One of these carries each 225 A line of a panel past its 21 breaker rows. Datum: the cable lug's bolt, on the bar's centreline.

The lug is 28 mm wide and lies on top from y = -34.5 to 9.5. Its 1/4-20 bolt runs into a steel clinch nut with an 8.75 mm shank, pressed in from below. A stiff cable tries to swing the lug; its underside has a recess at y = -22, 8.5 mm wide and 3.5 mm deep.

Rows run from y = 23 to 404 at 19.05 mm. Copper connectors are held by 10-32 screws, on the odd rows of one line and the even rows of the other. Insulation leaves a channel 35.6 mm wide and 6 mm high, and covers the far end up to y = 435.7. Screws of 4.83 mm hold the bar at y = -43.5 and 424.7.

Allow for a 50 K rise. Dry rooms; 8,000 a year.

The channel has room for 35 x 6 mm, and in aluminium that is enough: 225 / 210 = 1.07 A/mm², or 225 / 181 = 1.24 beside a row's hole. Copper of equal resistance would need about 120 mm² and weigh nearly twice as much.

The bar is pierced and cut off from strip of its own width, then tapped and tinned. Tin keeps oxide out of the joints. All 21 rows are tapped, so one bar serves either line; 6 mm gives a 10-32 screw more than seven turns.

The lug's bolt gets the steel nut, so its clamping force doesn't hang on an aluminium thread. A dimple 8 mm wide and 2.5 mm high enters the lug's recess, 22 mm from the bolt, and stops it from turning.

Over the 468 mm between its end screws, 50 K makes the bar 0.54 mm longer. The hole near the lug is a close 5.1 mm; the far one is 6.4 mm and lets the bar grow. Its end lies 1 mm inside the insulation.

CAD program (build123d, mm):

```python
"""Bus bar. Tapped at every row, so that one bar serves either line. The origin is under the lug's bolt, whose steel nut is pressed in from below."""

from math import radians, tan
from build123d import *

UP = (Align.CENTER, Align.CENTER, Align.MIN)
DOWN = (Align.CENTER, Align.CENTER, Align.MAX)
NO_10 = (4.83, 0.794)
CLINCH_SHANK = (8.75, 1.4)
BOX_L = 965
BOX_T = 1.5
PITCH, ROWS, ROWS_Y = 19.05, 21, 21
ROWS_L = ROWS * PITCH
ROW_Y = [ROWS_Y + ((ROWS - 1) / 2 - k) * PITCH for k in range(ROWS)]
BUS_W = 35
BUS_T = 6
BUS_END = 1
BUS_ANCHOR_HOLE, BUS_LOOSE_HOLE = 5.1, 6.4  # a bar is located at its lug, and can grow toward the far end
SUPPORT_L = 22
SUPPORT_GAP = 0.2
SUPPORT_Y = ROWS_Y + ROWS_L / 2 + SUPPORT_GAP + SUPPORT_L / 2
LUG_TANG = 19
LUG_BODY = 25
MAINS_GUTTER = 254
LUG_MOUTH_Y = BOX_T - BOX_L / 2 + MAINS_GUTTER
LUG_Y = LUG_MOUTH_Y + LUG_BODY + LUG_TANG / 2
LUG_SCREW_Y = -(LUG_TANG + LUG_BODY) / 2
DIMPLE_D = 8
DIMPLE_H = 2.5
BUS_TAIL = 18  # under the cable, for the anchor screw
MAINS_SCREW_Y = LUG_MOUTH_Y - BUS_TAIL / 2
BUS_Y = (LUG_MOUTH_Y - BUS_TAIL, SUPPORT_Y + SUPPORT_L / 2 - BUS_END)


def block(xs, ys, z, high, draft=0, mode=Mode.ADD):
    """A wall, pad or pocket between two x and two y, which rises from z (or hangs, if high is negative) with draft."""
    wide, long, lean = abs(xs[1] - xs[0]), abs(ys[1] - ys[0]), abs(high) * tan(radians(draft))
    with Locations((sum(xs) / 2, sum(ys) / 2, z + high / 2)):
        Wedge(wide, abs(high), long, lean, lean, wide - lean, long - lean, rotation=(90 if high > 0 else -90, 0, 0), mode=mode)


def span(size, middle=0):
    return middle - size / 2, middle + size / 2


def holes(places, d, deep):
    """Plain holes, down from these places."""
    with Locations(*places):
        Cylinder(d / 2, deep, align=DOWN, mode=Mode.SUBTRACT)


def dimples(places):
    """Half-sheared from below, at these places of a bar's underside. Each keeps a lug from turning."""
    with Locations(*places), Locations((0, 0, BUS_T)):
        Cylinder(DIMPLE_D / 2, DIMPLE_H, align=UP)
    with Locations(*places):
        Cylinder(DIMPLE_D / 2, DIMPLE_H, align=UP, mode=Mode.SUBTRACT)


with BuildPart() as bar:
    block(span(BUS_W), [y - LUG_Y for y in BUS_Y], 0, BUS_T)
    holes([(0, y - LUG_Y, BUS_T) for y in ROW_Y], NO_10[0], BUS_T)
    holes([(0, MAINS_SCREW_Y - LUG_Y, BUS_T)], BUS_ANCHOR_HOLE, BUS_T)
    holes([(0, SUPPORT_Y - LUG_Y, BUS_T)], BUS_LOOSE_HOLE, BUS_T)
    holes([(0, 0, BUS_T)], CLINCH_SHANK[0], BUS_T)
    dimples([(0, LUG_SCREW_Y, 0)])

result = bar.part
```
